Design the cover over the encoder at the rear of a machine-tool motor. It keeps out coolant to IP65 and carries the signal plug. 20,000 a year.

Heights count from its seat, a flat aluminium face 94 mm across; angles from horizontal. A neck of 61 mm stands 6 mm up from the seat, with a 59 × 1.5 mm O-ring 2 to 4 mm up. M4 threads lie on an 82 mm circle at 53, 143, 233 and 323 degrees. Boards of 55 mm diameter and their wiring fill the first 30 mm.

The 15-way D-sub plug must face upward. It needs a 28.8 × 11.4 mm window and screws 33.3 mm apart, and comes with a 1 mm flat seal. Its solder cups and wires hang 12 mm below its flange. The cable's hood enters a pocket 42.6 × 20 mm, 13 mm deep, and is held by two M3 screws 56 mm apart. The cover may be 85 mm long. It gets hot, to about 100 °C.

Pocket, window and bosses in one sealed piece point to injection moulding, in flame-retardant PBT with 30% glass for the heat.

The cover is a cup 66.8 mm across with 2.7 mm walls. Its bore, 61.4 mm at the foot, slips over the neck and squeezes the O-ring by about 23%; a chamfer leads the ring in. Four counterbored bosses on the 82 mm circle take the M4 screws, and eight ribs stiffen the foot.

Over the boards the cup is full height, up to 33.5 mm. Beyond that only its lower half runs on, to 61.5 mm, and forms a level deck 4 mm above the axis. The plug's pocket sinks 13 mm into the deck, which still leaves about 19 mm beneath its floor for solder cups and wires. A recess 0.8 mm deep squeezes the plug's 1 mm seal by a fifth.

Two 4 mm holes, 56 mm apart, take heat-set M3 inserts for the hood. One slide, drawn upward, forms the pocket and all its holes.

CAD program (build123d, mm):

```python
"""Encoder cover. z = 0 is its seat, z runs along the motor's level axis, and y is up."""

from functools import cache
from math import cos, radians, sin, tan
from build123d import *

BOTTOM = (Align.CENTER, Align.CENTER, Align.MIN)
TOP = (Align.CENTER, Align.CENTER, Align.MAX)
COVER_D, COVER_BORE, COVER_DRAFT, COVER_WALL = 66.8, 61.4, 0.75, 2.6
COVER_STEP, COVER_L, COVER_EDGE = 33.5, 61.5, 2
FOOT_D, FOOT_T = 82, 3
COVER_PCD, COVER_ANGLES = 82, (53, 143, 233, 323)
COVER_BOSS_D, COVER_BOSS_H, COVER_SEAT, COVER_COUNTERBORE, COVER_HOLE = 10, 8.5, 4, 7.4, 4.5
RIB_ANGLES, RIB_T, RIB_H = (32, 62, 122, 152, 212, 242, 302, 332), 1.6, 11
DECK, POCKET_W, POCKET_L, POCKET_AT, POCKET_FLOOR = 4, 42.6, 20, 48.2, -9
DECK_EDGE = 0.4
INSERT_SPAN = 56
INSERT_D = 5.4
INSERT_L = 4.8
INSERT_HOLE = 4
DSUB_AT = 49.5
DSUB_SCREWS = 33.3
DSUB_WINDOW = (28.8, 11.4)
DSUB_TAIL = 4
DSUB_PILOT = 2.4
DSUB_THREAD = 10
DSUB_SEAL = (32.8, 13)
DSUB_RECESS = 0.8


def polar(radius, angle):
    return radius * cos(radians(angle)), radius * sin(radians(angle))


def circle_of(pcd, angles, z=0):
    """Places on a bolt circle, each with its x pointing outward."""
    return [Location((*polar(pcd / 2, a), z), (0, 0, a)) for a in angles]


def slope(angle):
    return tan(radians(angle))


def outline(corners, plane=Plane.XY):
    """A sketch through corners (x, y) or (x, y, radius)."""
    with BuildSketch(plane) as sketch:
        Polygon(*[c[:2] for c in corners], align=None)
        for x, y, radius in (c for c in corners if len(c) > 2):
            fillet(sketch.vertices().sort_by_distance((x, y, 0))[0], radius)
    return sketch.sketch


def half_section(corners):
    """A sketch through corners (r, z), to be revolved about z."""
    return outline(corners, Plane.XZ)


def dee(size, inset=0.0):
    """The outline of a D-sub shell, with its wide side at -y."""
    x, y, radius = size[0] / 2 - inset, size[1] / 2 - inset, 2.9 - inset
    wide = x + radius / slope(40) - radius
    narrow = wide - 2 * y * slope(10)
    return outline([(a, b, radius) for a, b in ((-wide, -y), (wide, -y), (narrow, y), (-narrow, y))])


def gusset(root, tip, foot, top, thickness):
    """A drafted triangular rib along x, from radius root to tip."""
    with BuildPart() as rib:
        extrude(half_section([(root, foot), (tip, foot), (tip, foot + 0.1), (root, top)]), amount=thickness, both=True)
        lean = (top - foot) * slope(1.5)
        flanks = [(-thickness / 2, foot), (thickness / 2, foot), (thickness / 2 - lean, top), (lean - thickness / 2, top)]
        extrude(outline(flanks, Plane.YZ), amount=2 * tip, mode=Mode.INTERSECT)
    return rib.part


def cover_radius(z, diameter=COVER_D):
    return diameter / 2 - z * slope(COVER_DRAFT)


def deck_plane(height, z):
    """Level, at z along the cover; its y points to the cover's foot."""
    return Plane((0, height, z), x_dir=(1, 0, 0), z_dir=(0, 1, 0))


def wedge_along(corners, z_from, z_to):
    """A prism along z, drafted so that it is slimmest at z_from."""
    with BuildPart() as prism:
        extrude(outline([(x, -y, *rest) for x, y, *rest in corners], Plane((0, 0, z_to), x_dir=(1, 0, 0), z_dir=(0, 0, -1))), amount=z_to - z_from, taper=0.6)
    return prism.part


def box_corners(x0, x1, y0, y1, radius):
    return [(x0, y0, radius), (x1, y0, radius), (x1, y1, radius), (x0, y1, radius)]


@cache
def cover_pocket():
    """Pocket, window and holes of the deck, which a slide forms."""
    with BuildPart() as pocket:
        with BuildSketch(Plane((0, DECK, POCKET_AT), x_dir=(1, 0, 0), z_dir=(0, -1, 0))):
            RectangleRounded(POCKET_W, POCKET_L, 0.6)
        extrude(amount=DECK - POCKET_FLOOR, taper=1)
        with BuildSketch(deck_plane(POCKET_FLOOR, DSUB_AT)):
            add(dee(DSUB_WINDOW))
        extrude(amount=-DSUB_TAIL - 0.5, taper=0.5)
        with BuildSketch(deck_plane(POCKET_FLOOR, DSUB_AT)):
            RectangleRounded(DSUB_SEAL[0] + 0.5, DSUB_SEAL[1] + 0.5, 1)
        extrude(amount=-DSUB_RECESS)
        with Locations(deck_plane(POCKET_FLOOR, DSUB_AT)), GridLocations(DSUB_SCREWS, 0, 2, 1):
            Cone(DSUB_PILOT / 2 - 0.1, DSUB_PILOT / 2, DSUB_THREAD, align=TOP)
        with Locations(deck_plane(DECK, DSUB_AT)), GridLocations(INSERT_SPAN, 0, 2, 1):
            Cone(INSERT_HOLE / 2 - 0.06, INSERT_HOLE / 2, INSERT_L + 0.5, align=TOP)
            Cylinder(INSERT_D / 2, 0.6, align=TOP)
    return pocket.part


@cache
def make_encoder_cover():
    wall, crown, inside_end = COVER_WALL, 0.7, COVER_L - COVER_WALL
    with BuildPart() as tail:  # the lower half runs on under the deck
        revolve(half_section([(0, 0), (cover_radius(0), 0), (cover_radius(COVER_L), COVER_L, COVER_EDGE), (0, COVER_L)]), Axis.Z)
        split(bisect_by=deck_plane(DECK, 0), keep=Keep.BOTTOM)
        chamfer(tail.faces().sort_by(Axis.Y)[-1].edges().sort_by(Axis.Z)[1:], DECK_EDGE)
    with BuildPart() as room:
        revolve(half_section([(0, 0), (cover_radius(0, COVER_BORE), 0), (cover_radius(inside_end, COVER_BORE), inside_end, 1), (0, inside_end)]), Axis.Z)
        add(wedge_along(box_corners(-40, 40, DECK - wall - 0.3, 40, 1), COVER_STEP - wall, COVER_L), mode=Mode.SUBTRACT)
        half, under = POCKET_W / 2 + wall - 0.3, POCKET_FLOOR - wall + 0.2
        add(wedge_along(box_corners(-half, half, under, 10, 2), POCKET_AT - POCKET_L / 2 - wall + 0.2, COVER_L), mode=Mode.SUBTRACT)
        for x in (-1, 1):  # bosses of the inserts and of the plug's screws
            add(wedge_along(box_corners(x * INSERT_SPAN / 2 - 6, x * INSERT_SPAN / 2 + 6, DECK - INSERT_L - 1.6, 10, 2), DSUB_AT - 4, COVER_L), mode=Mode.SUBTRACT)
            add(wedge_along(box_corners(x * DSUB_SCREWS / 2 - 2.9, x * DSUB_SCREWS / 2 + 2.9, POCKET_FLOOR - DSUB_THREAD - 1.4, 0, 2), DSUB_AT - 3, COVER_L), mode=Mode.SUBTRACT)
    with BuildPart() as cover:
        revolve(half_section([(0, 0), (FOOT_D / 2, 0), (FOOT_D / 2 - 0.1, FOOT_T, 0.5), (cover_radius(FOOT_T), FOOT_T, 0.8),
                              (cover_radius(COVER_STEP), COVER_STEP, COVER_EDGE), (0, COVER_STEP + crown)]), Axis.Z)
        add(tail.part)
        with BuildSketch(), Locations(*circle_of(COVER_PCD, COVER_ANGLES)):
            Circle(COVER_BOSS_D / 2 + 0.1)
            Rectangle((COVER_PCD - COVER_D) / 2 + 1.5, 3.2, align=(Align.MAX, Align.CENTER))
        extrude(amount=COVER_BOSS_H, taper=1)
        with Locations(*[Rot(Z=a) for a in RIB_ANGLES]):
            add(gusset(COVER_D / 2 - 1, FOOT_D / 2 - 0.6, FOOT_T - 0.1, FOOT_T + RIB_H + 1, RIB_T))
        add(room.part, mode=Mode.SUBTRACT)
        Cone(COVER_BORE / 2 + 0.6, COVER_BORE / 2 - 0.1, 1.6, align=BOTTOM, mode=Mode.SUBTRACT)  # lead-in for the O-ring
        add(cover_pocket(), mode=Mode.SUBTRACT)
        with Locations(*circle_of(COVER_PCD, COVER_ANGLES)):
            Cone(COVER_HOLE / 2, COVER_HOLE / 2 + 0.05, COVER_SEAT, align=BOTTOM, mode=Mode.SUBTRACT)
            with Locations((0, 0, COVER_SEAT)):
                Cone(COVER_COUNTERBORE / 2, COVER_COUNTERBORE / 2 + 0.08, COVER_BOSS_H - COVER_SEAT, align=BOTTOM, mode=Mode.SUBTRACT)
    return cover.part


result = make_encoder_cover()
```
